- The face at the foot of a loader's ram, where the user bolts a gripper.
- Datum: the ram's centre line, rear positive in y.
- Ram: 100 mm square, with two 8 mm pins at (±43, -43) standing 8 mm below its end.
- Three blocks beside the ram's foot, level with its end, with M8 threads at (±71, ±40) and (±40, -71).
- Gripper, from below: M8 screws at x = -100, 0, 100 and y = ±107; two 8 mm pins at (±100, 0).
- Hoses come down a 28 mm way at (-20, 26).
- A girder limits the depth to 135 mm behind the centre line.
- Payload 40 kg, lifted at 3 m/s²: 512 N.
- 150 a year, in coolant mist.

The gripper's screw pattern sets the outline. Rows at ±107 mm and columns at ±100 mm, with 15 to 18 mm of edge, give 230 x 250 mm. The rear edge is then 125 mm behind the centre line, inside the 135 mm limit.

Strength isn't critical. With half the load on the rear row, 57 mm beyond the side blocks, the stress is 256 x 57 / 8,625 = 1.7 MPa. Threads and screw heads set the thickness instead. At 15 mm the M8 threads get nearly two diameters, and the six mounting screws can be sunk 9 mm with 6 mm left beneath the heads. The gripper then meets a flat face.

A close hole and a slot on top fit the ram's pins, so the plate returns to the same place after a repair. Two reamed 8 mm holes below, 10 mm deep, do the same for the gripper. The plate is milled from 6061-T6 and anodised.

The part in FreeCAD (millimetres):

```python
"""Tool plate."""

import FreeCAD as App
import Part
from FreeCAD import Vector

CLEAR = {5: 5.5, 6: 6.6, 8: 9}  # clearance holes
SINK = {5: 10, 6: 11, 8: 14}  # counterbores for ISO 4762 heads
SINK_DEEP = 9  # usual depth of a counterbore
DOWEL_D = 8
DOWEL_OUT = 8
DOWEL_SLIP = 8.02
DOWEL_SLOT = 11  # the second pin of a pair enters a slot, so that their distance may stray
DOWEL_PILOT, REAM_RUNOUT = 7.8, 0.5  # drilled so before reaming, and this much deeper
EDGE, CORNER_R = 0.5, 1  # broken edges and lead-ins; the corners of plates
PLATE = 15
RAM_W = 100
RAM_DOWELS = [(-43, -43), (43, -43)]  # in its foot; they locate the tool plate
CABLE_WAY, CABLE_WAY_D = (-20, 26), 28  # through cap, ram and tool plate, for the gripper's hoses and cable
STOP_W = 42
STOP_SCREWS = (-40, 40)  # M8 from the plate
STOP_WAYS, FOOT_WAY = [(1, 0), (-1, 0)], (0, -1)  # right and left at both ends; in front at the foot
TOOL_W, TOOL_L = 230, 250
TOOL_HOLES = [(x, y) for x in (-100, 0, 100) for y in (-107, 107)]  # M8 for the gripper
TOOL_DOWELS, TOOL_DOWEL_DEEP = [(-100, 0), (100, 0)], 10  # 8 H7 from below
DOWEL_SEAT = DOWEL_OUT + 2
STOP_X = (RAM_W + STOP_W) / 2


def plate_screws(ways):
    """Where an end plate of the ram is screwed to the blocks on these sides."""
    return [(x * STOP_X - y * along, y * STOP_X + x * along) for x, y in ways for along in STOP_SCREWS]


TOOL_BLOCK_HOLES = plate_screws([*STOP_WAYS, FOOT_WAY])
UP, DOWN = Vector(0, 0, 1), Vector(0, 0, -1)


def on_top(points, z):
    return [(Vector(x, y, z), DOWN) for x, y in points]


def on_underside(points, z=0):
    return [(Vector(x, y, z), UP) for x, y in points]


def break_edges(body):
    """Rounds the outline's corners, and chamfers all edges of the lowest and the highest face."""
    corners = [e for e in body.Edges
               if e.BoundBox.ZLength > EDGE and abs(e.CenterOfMass.x) > TOOL_W / 2 - EDGE]
    body = body.makeFillet(CORNER_R, corners)
    return body.makeChamfer(EDGE, [e for e in body.Edges if e.BoundBox.ZLength < EDGE])


def counterbore(body, places, size, deep=SINK_DEEP):
    for point, into in places:
        body = body.cut(Part.makeCylinder(CLEAR[size] / 2, PLATE, point, into))
        body = body.cut(Part.makeCylinder(SINK[size] / 2, deep, point, into))
    return body


def tap(body, places, size):
    """Tapped through holes."""
    for point, into in places:
        body = body.cut(Part.makeCylinder(size / 2, PLATE, point, into))
    return body


def ream(body, places, d, deep):
    """Blind dowel holes with a lead-in."""
    sink = DOWEL_D / 2 + EDGE
    for point, into in places:
        body = body.cut(Part.makeCylinder(d / 2, deep, point, into))
        body = body.cut(Part.makeCone(sink, 0, sink, point, into))
        body = body.cut(Part.makeCylinder(DOWEL_PILOT / 2, deep + REAM_RUNOUT, point, into))
    return body


def dowel_seats(body, hole, slot):
    """A hole and a slot for two pins that stand in a row along x."""
    body = ream(body, [hole], DOWEL_SLIP, DOWEL_SEAT)
    point, into = slot
    r = DOWEL_SLIP / 2
    half = DOWEL_SLOT / 2 - r
    a = point + Vector(-half, -r, 0)
    b = point + Vector(half, -r, 0)
    c = point + Vector(half, r, 0)
    d = point + Vector(-half, r, 0)
    oblong = Part.Wire([
        Part.LineSegment(a, b).toShape(),
        Part.Arc(b, point + Vector(half + r, 0, 0), c).toShape(),
        Part.LineSegment(c, d).toShape(),
        Part.Arc(d, point + Vector(-half - r, 0, 0), a).toShape(),
    ])
    return body.cut(Part.Face(oblong).extrude(into * DOWEL_SEAT))


plate = Part.makeBox(TOOL_W, TOOL_L, PLATE, Vector(-TOOL_W / 2, -TOOL_L / 2, 0))
plate = plate.cut(Part.makeCylinder(CABLE_WAY_D / 2, PLATE, Vector(*CABLE_WAY, 0)))
plate = break_edges(plate)
plate = counterbore(plate, on_underside(TOOL_BLOCK_HOLES), 8)
plate = tap(plate, on_underside(TOOL_HOLES), 8)
plate = ream(plate, on_underside(TOOL_DOWELS), DOWEL_D, TOOL_DOWEL_DEEP)
plate = dowel_seats(plate, *on_top(RAM_DOWELS, PLATE))

result = plate.removeSplitter()
Part.show(result)
```
